- This is the outer cover of a soft vacuum gripper's cup. It closes the air chamber at the top and joins the flexible finger body to a stiff inner plate.
- Heights run up from the seam with the finger body, which is 47 mm across there.
- Finger body: a soft upright lip, 40 mm inside and 43 mm outside, reaches from 0 to 4 mm.
- Plate: 39.5 mm across, from 1 to 10 mm, with a 1.5 mm radius on its upper edge. Its central hub, 9 mm across, rises to 14.2 mm and must stay bare on top, where the stem seats.
- Stem: a hexagon block, 13.6 mm over its corners, begins at 15.7 mm.
- Vacuum of up to 0.7 bar inside; the plate carries that load. Knocks of 100 N from the side.
- Used near food, indoors.
- 6,000 a year.

The cap must seal against a soft lip and a metal plate and take knocks without marking anything. Food-grade silicone, the same as the finger body's, does this, and one adhesive then bonds both joints. It is compression moulded. The pocket opens downward and the sides taper by 6°, so it leaves the mould easily.

The pocket follows its neighbours with a 0.25 mm film of adhesive round the lip and the plate's rim. Small lead-ins at the mouth and the step guide both in. The groove is 4.25 mm deep, so the lip doesn't bottom before the seam closes. Over the plate the roof is 3 mm thick. It hangs on the plate, so a downward pull presses rubber onto metal instead of peeling the bond.

A 9.1 mm hole centres the hub. Round it, a 12 mm boss rises 1.2 mm and ends flush with the hub, leaving 1.5 mm below the stem's block. The crown is rounded by 4 mm.

The model, in build123d:

```python
"""Cap. One silicone moulding, into which the plate and then the finger body's lip are bonded."""

import math
from build123d import *

LIP_ID = 40
LIP_OD = 43
LIP_H = 4
LIP_LEAD = 0.5
BOND_GAP = 0.25  # film of silicone adhesive round lip and plate
CAP_D = 47
CAP_H = 13
CAP_TAPER = 6
CROWN_R = 4
CROWN_LINE_Z = 9  # the line round the cap, where its crown begins
CROWN_STEP = 0.2
SEAM_R = 0.3
BOSS_D = 12
BOSS_H = 1.2
HUB_PLAY = 0.1  # the boss centres the plate's hub
PLATE_Z = 1  # its rim above the seam
PLATE_T = 9
PLATE_R = 0.6  # on the edges that touch silicone
PLATE_SHOULDER_R = 1.5
HUB_D = 9  # its top is flush with the boss
CAP_SLOPE = math.tan(math.radians(CAP_TAPER))
CROWN_EDGE = CAP_D / 2 - CAP_H * CAP_SLOPE - CROWN_STEP
GROOVE_DEPTH = LIP_H + BOND_GAP
PLATE_D = LIP_ID - 2 * BOND_GAP


def corners_at(sketch, *points):
    """The sketch's vertices at these (r, z) places."""
    return [v for v in sketch.vertices() if any(math.dist((v.X, v.Y), p) < 1e-4 for p in points)]


def cap_skin():
    """The cap with its pocket still full; the seam is at z = 0."""
    rim, boss, top = CAP_D / 2, BOSS_D / 2, CAP_H + BOSS_H
    line = rim - CROWN_LINE_Z * CAP_SLOPE
    crown = (CROWN_EDGE, CAP_H)
    with BuildPart() as skin:
        with BuildSketch(Plane.XZ) as outline:
            Polygon((0, 0), (rim, 0), (line, CROWN_LINE_Z), (line - CROWN_STEP, CROWN_LINE_Z), crown, (boss, CAP_H), (boss, top), (0, top),
                    align=None)
            fillet(corners_at(outline, crown), CROWN_R)
            fillet(corners_at(outline, (rim, 0), (boss, top)), SEAM_R)
        revolve()
    return skin.part


def cap_pocket():
    """The room in the cap for the finger body's lip, the plate and its hub."""
    socket, wall, hole = LIP_OD / 2 + BOND_GAP, PLATE_D / 2 + BOND_GAP, (HUB_D + HUB_PLAY) / 2
    roof, top = PLATE_Z + PLATE_T, CAP_H + BOSS_H
    with BuildPart() as pocket:
        with BuildSketch(Plane.XZ) as outline:
            Polygon((0, 0), (socket + LIP_LEAD, 0), (socket, LIP_LEAD), (socket, GROOVE_DEPTH), (wall + LIP_LEAD, GROOVE_DEPTH),
                    (wall, GROOVE_DEPTH + LIP_LEAD), (wall, roof), (hole, roof), (hole, top), (0, top), align=None)
            fillet(corners_at(outline, (wall, roof)), PLATE_SHOULDER_R)
            fillet(corners_at(outline, (hole, roof)), PLATE_R)
        revolve()
    return pocket.part


with BuildPart() as cap:
    add(cap_skin())
    add(cap_pocket(), mode=Mode.SUBTRACT)

result = cap.part
```
